- Closes a ring of eight clamping jaws onto a plug's cable and stays tight under vibration. Turned by hand or with an adjustable spanner.
- Datum: the end of the housing's tail.
- Forward of it: a 37 x 2 mm male thread for 13.6 mm, then a plain neck to 20.2 mm. The neck has five V-ribs, 24 degrees apart, about 38 mm across their crests.
- Rearward: the jaws. Their backs form a cone, 32.8 mm across at 3.75 mm and 26 mm at the tips, 8 mm back.
- The jaws' heels must come in by 5.6 mm a side. The first 0.5 mm of travel only presses a seal.
- Cable: up to 20 mm, bending sharply where it leaves.
- Load: 333 N of cable pull, rearward; the thrust between nut and jaws is estimated at up to 660 N.
- Outdoors, with drops on concrete; 200,000 a year.

The cone sets the travel. I give it the jaws' own slope, 0.8 mm in radius per millimetre, so 5.6 mm takes 7 mm, plus 0.5 mm for the seal. A shelf then meets the tail's end. The throat is 20.4 mm across, and its mouth is rounded so that a bent cable doesn't kink on an edge.

PA6 takes the drops and lets parts of the nut spring. Three tongues in the rim, 7.3 mm long and 1.15 mm thick, carry noses that click over the neck's ribs with up to 0.5 mm of lap. That strains them by 3 x 1.15 x 0.5 / (2 x 7.3²) = 1.6%. At 1 mm thick they would press a third less on the ribs. The five ribs span 96 degrees and the tongues stand 120 degrees apart, so once the nut reaches the ribs, one tongue always meets a rib within 24 degrees.

The thickest cables decide where the ribs start. The jaws, 20.4 mm apart when open, meet a 20 mm cable after about 0.8 mm of travel. Ribs that start at 13.6 mm, where the housing's thread ends, are met only after 1.4 mm, and only a sheath that gives almost 0.5 mm a side lets the nut go on to the first click. So I ask the housing's designer to end the thread, and start the ribs, 1 mm nearer the tail's end, at 12.6 mm. The noses then meet the ribs after 0.4 mm, and the first click follows within 24 degrees, or 0.13 mm. The nut's pocket is 7.3 mm deep to suit: when the nut is fully home, its thread stops 0.2 mm short of the ribs.

A hexagon of 44 mm takes the spanner, and six ribs help the hand. At this volume a separate turning core for the thread pays. A groove in the end face keeps the wall behind the cone even.

The part in build123d (millimetres):

```python
"""Gland nut.

The origin lies in its rear end face, where the cable leaves, and z runs forward.
The end of the housing's tail stands at z = 12.8 when the jaws first touch the cone, and at 5.3 when the nut is fully home.
"""

from math import radians, tan
from build123d import *

DRAFT = 0.6
PLAY = 0.2
NUT_R, NUT_TOP_R, NUT_H, HEX_AF, HEX_CORNER_R, HEX_H, HEX_WALL, HEX_POCKET = 20.6, 21, 25, 44, 24.6, 8.5, 1.1, 7.3
RIB_W, RIB_R, PAD_R, PAD_W, PAD_TIP_W = 2, 21.8, 19.3, 8, 5.2
TONGUE_R, TONGUE_T, TONGUE_ARC = 19.15, 1.15, 20
TONGUE_ANGLES, POCKET_Z = (60, 180, 300), NUT_H - HEX_POCKET
GLAND_R = 18.5
THROAT_R, THROAT_Z, SHELF_Z, SHELF_T, CONE_SLOPE, NUT_WALL = 10.2, 1.3, 5.3, 3.5, 0.8, 2.4  # for cables of 12 to 20
CONE_R = THROAT_R + (SHELF_Z - THROAT_Z) * CONE_SLOPE
PAWL_R = 18.55
PAWL_ROOT_R = 18.95
RATCHET_FLANK = 40


def outline(points, plane=Plane.XZ):
    """A sketch through (u, v) corners; a third number rounds that corner."""
    with BuildSketch(plane) as sketch:
        with BuildLine():
            Polyline(*[p[:2] for p in points], close=True)
        make_face()
        for u, v, radius in (p for p in points if len(p) == 3):
            fillet(sketch.vertices().sort_by_distance((u, v, 0))[0], radius)
    return sketch.sketch


def ratchet_rib(root_r, *crest):
    """A ratchet tooth or a tongue's nose: a V-rib whose crest runs through (r, z) points."""
    with BuildPart() as rib:
        flanks = [(r, z, abs(r - root_r) / tan(radians(RATCHET_FLANK))) for r, z in crest]
        loft([outline([(r, 0), (root_r, y), (root_r, -y)], Plane.XY.offset(z)) for r, z, y in flanks])
    return rib.part


hex_z, groove_z, wall_x = NUT_H - HEX_H, SHELF_Z - SHELF_T, HEX_AF / 2 - HEX_WALL
pad = outline([(PAD_R, -PAD_TIP_W / 2), (wall_x, -PAD_W / 2), (HEX_AF, 0), (wall_x, PAD_W / 2), (PAD_R, PAD_TIP_W / 2)], Plane.XY)
nose = ratchet_rib(TONGUE_R + PLAY, (PAWL_ROOT_R, POCKET_Z), (PAWL_R, NUT_H))
with BuildPart() as pocket:
    with BuildSketch(Plane.XY.offset(NUT_H)):
        RegularPolygon(wall_x, 6, major_radius=False)
        Circle(HEX_CORNER_R - HEX_WALL, mode=Mode.INTERSECT)
        with PolarLocations(0, 6, 30):
            add(pad, mode=Mode.SUBTRACT)
    extrude(amount=-HEX_POCKET, taper=1)
with BuildPart() as tongue:
    revolve(outline([(TONGUE_R, POCKET_Z), (TONGUE_R + TONGUE_T, POCKET_Z), (TONGUE_R + TONGUE_T - 0.3, NUT_H, 0.5), (TONGUE_R, NUT_H)],
                    Plane.XZ.rotated((0, 0, -TONGUE_ARC / 2))), revolution_arc=TONGUE_ARC)
    add(nose)
with BuildPart() as nut:
    revolve(outline([(0, 0), (NUT_R, 0, 0.6), (NUT_TOP_R, hex_z), (0, hex_z)]))
    with BuildSketch(Plane.XY.offset(hex_z)):
        RegularPolygon(HEX_AF / 2, 6, major_radius=False)
        Circle(HEX_CORNER_R, mode=Mode.INTERSECT)
    extrude(amount=HEX_H, taper=DRAFT)
    with BuildSketch(Plane.XY.offset(hex_z)), PolarLocations(RIB_R, 6, 30):
        Rectangle(NUT_WALL, RIB_W + 0.2, align=(Align.MAX, Align.CENTER))
    extrude(amount=-hex_z, taper=DRAFT)
    add(pocket.part, mode=Mode.SUBTRACT)
    # Three springy tongues in the rim; their noses click over the ratchet on the neck
    with Locations(*[Rot(0, 0, angle) for angle in TONGUE_ANGLES]):
        add(tongue.part)
    # Rounded mouth, closing cone, a shelf that is relieved for the tail's gate mark, and thread
    revolve(outline([(0, 0), (THROAT_R + 1.2, 0), (THROAT_R + 0.1, 0.6, 1.2), (THROAT_R, THROAT_Z), (CONE_R, SHELF_Z, 1),
                     (GLAND_R - 2.5, SHELF_Z), (GLAND_R - 2.3, SHELF_Z - PLAY), (GLAND_R, SHELF_Z - PLAY),
                     (GLAND_R, POCKET_Z), (0, POCKET_Z)]), mode=Mode.SUBTRACT)
    # Groove behind the cone, which keeps the wall even
    revolve(outline([(THROAT_R + 3, 0), (NUT_R - 2, 0), (NUT_R - 2.2, groove_z, 0.6), (CONE_R + 1.2, groove_z, 0.6)]), mode=Mode.SUBTRACT)

result = nut.part
```
